Robot-side half of an air-locked tool coupling. Datum: centre of the coupling face, z up, x towards the signal module, mm.
- Robot face, z 44: six M8 on Ø100 from 0°; 8 mm dowel holes at -30° and 150°.
- Cylinder cover Ø63, seat z 38, four M3 at r 28.7 from 15°.
- Piston Ø45, underside z 14.5 when locked, 11 up, 2 further down; seal ring 2.8 above its underside; rod Ø16.
- Ball collar Ø83, seat z 7, six M4 at r 35.5.
- Guide pins Ø12, 8 deep, r 54, 35° and 210°, held by M3.
- Five port bushings Ø10 x 7, r 63.5, -130° to -50°; 1/8 pipe fittings at the rim.
- Module at x 60.5: M3 at y ±20, z 13.5 and 28; 3 mm dowels y ±12.5, z 15.5.
- Sensor carrier 24 x 12 at 80°, z 22, nose at r 25.7, M3 at z 37.5; lead to the module.
- 6.9 bar. Room Ø165. 50 a year.

The body is cylinder, manifold and mounting in one, so I cut it from solid 6061: bores turned, the rest milled and drilled. Hard anodising gives the piston a wearing surface.

The Ø45 bore ends at z 30. The piston's ring tops out at 29.65, so it never leaves the bore. Above, a 25° cone opens to Ø47, where the lock air enters at z 33.5. Unlock air enters at the floor, below the ring's lowest place. The ring therefore crosses no hole.

The floor lies at z 12.5, which gives the piston its 2 mm of extra travel. M8 heads sink 15 deep, and the sensor's notch has its floor at 16, just above the counterbore beside it.

A channel in the top face leads the sensor's cable to a slot under the module. The port bushings sit 6.2 deep, so 0.8 of each is squeezed. A Ø13 mouth gives that rubber room to swell. The outside is Ø150 with two flats.

The model, in CadQuery:

```python
"""Master body."""

import math
import cadquery as cq


def polar(radius, angle):
    return radius * math.cos(math.radians(angle)), radius * math.sin(math.radians(angle))


def ring_of(radius, count, start=0):
    return [polar(radius, start + k * 360 / count) for k in range(count)]


def tan(angle):
    return math.tan(math.radians(angle))


PIPE, PIPE_PITCH, PIPE_CORE = 9.73, 0.907, 8.8  # 1/8 pipe thread, ISO 228 and ISO 7
PITCH = {2: 0.4, 2.5: 0.45, 3: 0.5, 4: 0.7, 5: 0.8, 6: 1, 8: 1.25, PIPE: PIPE_PITCH}
CORE = {2: 1.6, 2.5: 2.05, 3: 2.5, 4: 3.3, 5: 4.2, 6: 5, 8: 6.8, PIPE: PIPE_CORE}
CLEAR = {2: 2.4, 2.5: 2.9, 3: 3.4, 4: 4.5, 5: 5.5, 6: 6.6, 8: 8.7}
SINK = {2: 4.2, 3: 6, 4: 8, 5: 9.5, 6: 11, 8: 13.6}  # counterbores
RUN_OUT = 2.5  # pitches of plain core under a blind thread
POINT, JIG_POINT = 140, 118  # drill points: carbide on the machines, high-speed steel in the jig
LEAD = 0.5  # lead-in chamfer
EDGE = 1  # chamfer round the changer's faces
GLAND_W = 2.7
GLAND_DEEP = 1.6
CHANGER_D, FLAT = 150, 60.5
MASTER_H = 44
BOLT_R = 50
BOSS_D = 63
BOLTS = ring_of(BOLT_R, 6)
DOWELS = ring_of(BOLT_R, 2, -30)
DOWEL_D = 8
DOWEL_HOLE = 11
DOWEL_LEAD = 0.3
DOWEL_PRESS = 0.03
MASTER_SINK = 15
PORT_ANGLES = [-130, -110, -90, -70, -50]
MASTER_PORT_Z = MASTER_H / 2
PORT_TAP, PORT_DRILL = 8, 13
PASSAGE_D, PASSAGES = 5, [polar(63.5, a) for a in PORT_ANGLES]
PORT_BUSH_HOLE = 9.7
PORT_BUSH_SEAT = 6.2
PORT_BUSH_ROOM, PORT_BUSH_FREE = 13, 3  # the squeezed rubber swells outward into this
NOTCH_ANGLE, NOTCH_BACK, NOTCH_STEP, NOTCH_R = 80, 43.5, 56.5, 4.2  # stepped notch for the sensor
NOTCH_INNER, NOTCH_OUTER = (-12.5, 10), (-29.5, 17)
NOTCH_FLOOR = MASTER_SINK + 1  # above the counterbore beside it
CHANNEL_FLOOR, CHANNEL_R, CHANNEL_HUB, ISLAND_D = 32, 3, 34, 18  # channel for the sensor's lead
CHANNEL_MOUTH, HOOK_X = (10, 28.5), 54.5
GUARD_ANGLE, GUARD_AT = 51, 64.5  # inner face of the guard wall
CLIP_AT, CLIP_TAP = (50.5, 32), 5  # spare M3 in the channel's floor
LEAD_SLOT_W, LEAD_SLOT_DEEP, LEAD_SLOT = 6.5, 5, [(-2, 23.5), (14, 32.5)]  # under the module
BORE_D, BORE_FLOOR, ROD_D = 45, 12.5, 16  # the piston can run 2 past its locked place, which takes up wear
BORE_TOP, MOUTH_D, MOUTH_TAPER = 30, 47, 25  # the lock port opens into the wider mouth, whose cone leads the piston's ring in
CAP_SEAT = 38
CAP_SCREWS = ring_of(28.7, 4, 15)
CAP_SINK = 13
PISTON_Z = 14.5
PISTON_H = 9
ROD_SEAL_Z = 9.75
MAGNET_H = 3
AIR_ANGLE, AIR_D, AIR_DRILL = 132, 4, 56
LOCK_PORT_Z = 33.5
UNLOCK_PORT_Z = 11.2
SENSOR_Z = PISTON_Z + PISTON_H - MAGNET_H / 2  # level with the magnet when locked
CARRIER_L = 24
CARRIER_W = 12
CARRIER_DEEP = 18
CARRIER_SCREW = 15.5
CARRIER_TAP = 7
RING_D = 83
RING_SCREWS = ring_of(35.5, 6)
COLLAR_SEAT = 7
COLLAR_TAP = 11
PINS = [polar(54, 35), polar(54, 210)]  # not quite opposite: the tool fits one way only
PIN_D = 12
PIN_SEAT = 8
PIN_TAP = 6.5
MODULE_Z = 3.5
MODULE_SCREWS, MODULE_TAP = [(y, z) for y in (20, -20) for z in (10, 24.5)], 7
MODULE_DOWELS = [(12.5, 12), (-12.5, 12)]  # they set the gap and the contacts' places, so any tool fits any master
MODULE_DOWEL_D = 3
MODULE_DOWEL_HOLE = 7.5


def turned(points):
    """A piece turned about Z from its half section (radius, height)."""
    return cq.Workplane("XZ").polyline(points).close().revolve(360, (0, 0), (0, 1))


def drilled(d, depth, point=POINT, mouth=None):
    """A blind hole that ends in the drill's point; mouth is the half section above the drilled part."""
    return turned([(0, 0), *(mouth or [(d / 2, 0)]), (d / 2, -depth), (0, -depth - d / 2 / tan(point / 2))])


def tapped(d, depth, drill_depth=None, point=POINT):
    core = CORE[d]
    return drilled(core, drill_depth or depth + RUN_OUT * PITCH[d], point,
                   mouth=[(d / 2, 0), (d / 2, -depth), (core / 2, -depth)])


def counterbored(size, depth):
    through = 2 * MASTER_H
    return turned([(0, 0), (SINK[size] / 2, 0), (SINK[size] / 2, -depth),
                   (CLEAR[size] / 2, -depth), (CLEAR[size] / 2, -through), (0, -through)])


def reamed(d, depth):
    """A blind dowel hole with its lead-in."""
    return drilled(d, depth, mouth=[(d / 2 + DOWEL_LEAD, 0), (d / 2, -DOWEL_LEAD)])


def placed(tool, places):
    return cq.Workplane("XY").newObject([tool.val().moved(place) for place in places])


def seat(point, out, x):
    """A place whose z points out of a face."""
    return cq.Location(cq.Plane(origin=point, xDir=x, normal=out))


def over(points, z):
    return [cq.Location((x, y, z)) for x, y in points]


def under(points, z):
    return [seat((x, y, z), (0, 0, -1), (1, 0, 0)) for x, y in points]


def radial(angle, z, radius=CHANGER_D / 2):
    return seat((*polar(radius, angle), z), (*polar(1, angle), 0), (0, 0, 1))


def on_flat(points):
    """A module's holes on the master."""
    return [seat((FLAT, y, MODULE_Z + z), (1, 0, 0), (0, 1, 0)) for y, z in points]


def near_to(*points):
    """Picks the upright edges at these corners of a plan."""
    return lambda e: any(math.dist((e.Center().x, e.Center().y), p) < 1 for p in points)


def notch():
    (a, b), (c, d) = NOTCH_INNER, NOTCH_OUTER
    return (
        cq.Workplane("XY", origin=(0, 0, NOTCH_FLOOR))
        .polyline([(c, CHANGER_D), (c, NOTCH_STEP), (a, NOTCH_STEP), (a, NOTCH_BACK),
                   (b, NOTCH_BACK), (b, NOTCH_STEP), (d, NOTCH_STEP), (d, CHANGER_D)])
        .close()
        .extrude(MASTER_H)
        .edges("|Z").filter(near_to((a, NOTCH_STEP), (b, NOTCH_STEP))).fillet(2)
        .edges("|Z").filter(near_to((c, NOTCH_STEP), (a, NOTCH_BACK), (b, NOTCH_BACK), (d, NOTCH_STEP))).fillet(NOTCH_R)
        .rotate((0, 0, 0), (0, 0, 1), NOTCH_ANGLE - 90)
    )


def channel():
    near, far = CHANNEL_MOUTH
    nx, ny = polar(1, GUARD_ANGLE)
    guard = [(x, (GUARD_AT - nx * x) / ny) for x in (HOOK_X, 20)]
    floor = cq.Workplane("XY", origin=(0, 0, CHANNEL_FLOOR))
    at_guard = near_to(guard[0])
    return (
        floor.polyline([(FLAT + 10, near), (FLAT + 10, far), (HOOK_X, far), *guard, (14, 52), BOLTS[1], polar(20, 60), (20, near)])
        .close()
        .extrude(MASTER_H)
        .cut(floor.circle(CHANNEL_HUB).extrude(MASTER_H))
        .cut(floor.slot2D(2 * BOLT_R + ISLAND_D, ISLAND_D, 60).extrude(MASTER_H))  # island round the second screw
        .edges("|Z").filter(lambda e: math.hypot(e.Center().x, e.Center().y) < CHANNEL_HUB + 1 or at_guard(e)).fillet(CHANNEL_R)
        .edges("|Z").filter(near_to((HOOK_X, far))).fillet(2)
    )


def lead_slot():
    (y0, z0), (y1, z1) = LEAD_SLOT
    return (
        cq.Workplane("YZ", origin=(FLAT, 0, 0))
        .center((y0 + y1) / 2, (z0 + z1) / 2)
        .slot2D(math.dist(*LEAD_SLOT) + LEAD_SLOT_W, LEAD_SLOT_W, math.degrees(math.atan2(z1 - z0, y1 - y0)))
        .extrude(-LEAD_SLOT_DEEP)
    )


CARRIER_SEAT = radial(NOTCH_ANGLE, SENSOR_Z, NOTCH_BACK)
MASTER_BORES = [(RING_D / 2 + LEAD, 0), (RING_D / 2, LEAD), (RING_D / 2, COLLAR_SEAT), (ROD_D / 2, COLLAR_SEAT),
                (ROD_D / 2, ROD_SEAL_Z - GLAND_W / 2), (ROD_D / 2 + GLAND_DEEP, ROD_SEAL_Z - GLAND_W / 2), (ROD_D / 2 + GLAND_DEEP, ROD_SEAL_Z + GLAND_W / 2), (ROD_D / 2, ROD_SEAL_Z + GLAND_W / 2),
                (ROD_D / 2, BORE_FLOOR - LEAD), (ROD_D / 2 + LEAD, BORE_FLOOR), (BORE_D / 2, BORE_FLOOR),
                (BORE_D / 2, BORE_TOP), (MOUTH_D / 2, BORE_TOP + (MOUTH_D - BORE_D) / 2 / tan(MOUTH_TAPER)),
                (MOUTH_D / 2, CAP_SEAT - GLAND_DEEP), (MOUTH_D / 2 + GLAND_W, CAP_SEAT - GLAND_DEEP), (MOUTH_D / 2 + GLAND_W, CAP_SEAT),
                (BOSS_D / 2, CAP_SEAT), (BOSS_D / 2, MASTER_H - 0.3), (BOSS_D / 2 + 0.3, MASTER_H)]

body = (
    cq.Workplane("XY")
    .circle(CHANGER_D / 2)
    .extrude(MASTER_H)
    .intersect(cq.Workplane("XY").box(2 * FLAT, 2 * CHANGER_D, CHANGER_D))
    .faces("|Z").edges().chamfer(EDGE)
    .cut(turned([(0, 0), *MASTER_BORES, (0, MASTER_H)]))  # collar seat, rod gland, cylinder and cap seat
    .cut(notch())
    .cut(channel())
    .cut(lead_slot())
)

# the sensor's pocket, open to the rim
pocket = cq.Workplane("XY", origin=(0, 0, -CARRIER_DEEP)).slot2D(CARRIER_L, CARRIER_W).extrude(CHANGER_D / 2)
body = (
    body.cut(placed(pocket, [CARRIER_SEAT]))
    .cut(placed(tapped(3, CARRIER_TAP, point=JIG_POINT), [CARRIER_SEAT * cq.Location((CARRIER_SCREW, 0, 0))]))
)

pin_hole = turned([(0, 0), (PIN_D / 2 + LEAD, 0), (PIN_D / 2, -LEAD), (PIN_D / 2, -PIN_SEAT), (0, -PIN_SEAT)])
body = (
    body.cut(placed(reamed(DOWEL_D - DOWEL_PRESS, DOWEL_HOLE), over(DOWELS, MASTER_H)))
    .cut(placed(tapped(3, CLIP_TAP), over([CLIP_AT], CHANNEL_FLOOR)))
    .cut(placed(counterbored(8, MASTER_SINK), under(BOLTS, 0)))
    .cut(placed(counterbored(3, CAP_SINK), under(CAP_SCREWS, 0)))
    .cut(placed(tapped(4, COLLAR_TAP), under(RING_SCREWS, COLLAR_SEAT)))
    .cut(placed(pin_hole, under(PINS, 0)))
    .cut(placed(tapped(3, PIN_TAP), under(PINS, PIN_SEAT)))
)

passage = drilled(PASSAGE_D, MASTER_PORT_Z, mouth=[
    (PORT_BUSH_ROOM / 2, 0), (PORT_BUSH_ROOM / 2, -PORT_BUSH_FREE),
    (PORT_BUSH_HOLE / 2 + LEAD, -PORT_BUSH_FREE), (PORT_BUSH_HOLE / 2, -PORT_BUSH_FREE - LEAD),
    (PORT_BUSH_HOLE / 2, -PORT_BUSH_SEAT), (PASSAGE_D / 2, -PORT_BUSH_SEAT)])
port = tapped(PIPE, PORT_TAP, drill_depth=PORT_DRILL, point=JIG_POINT)
air_ports = [radial(AIR_ANGLE, LOCK_PORT_Z), radial(AIR_ANGLE, UNLOCK_PORT_Z)]
body = (
    body.cut(placed(passage, under(PASSAGES, 0)))
    .cut(placed(port, [radial(a, MASTER_PORT_Z) for a in PORT_ANGLES]))
    .cut(placed(port, air_ports))
    .cut(placed(drilled(AIR_D, AIR_DRILL, JIG_POINT), air_ports))
    .cut(placed(tapped(3, MODULE_TAP), on_flat(MODULE_SCREWS)))
    .cut(placed(reamed(MODULE_DOWEL_D - DOWEL_PRESS, MODULE_DOWEL_HOLE), on_flat(MODULE_DOWELS)))
)

result = body
```
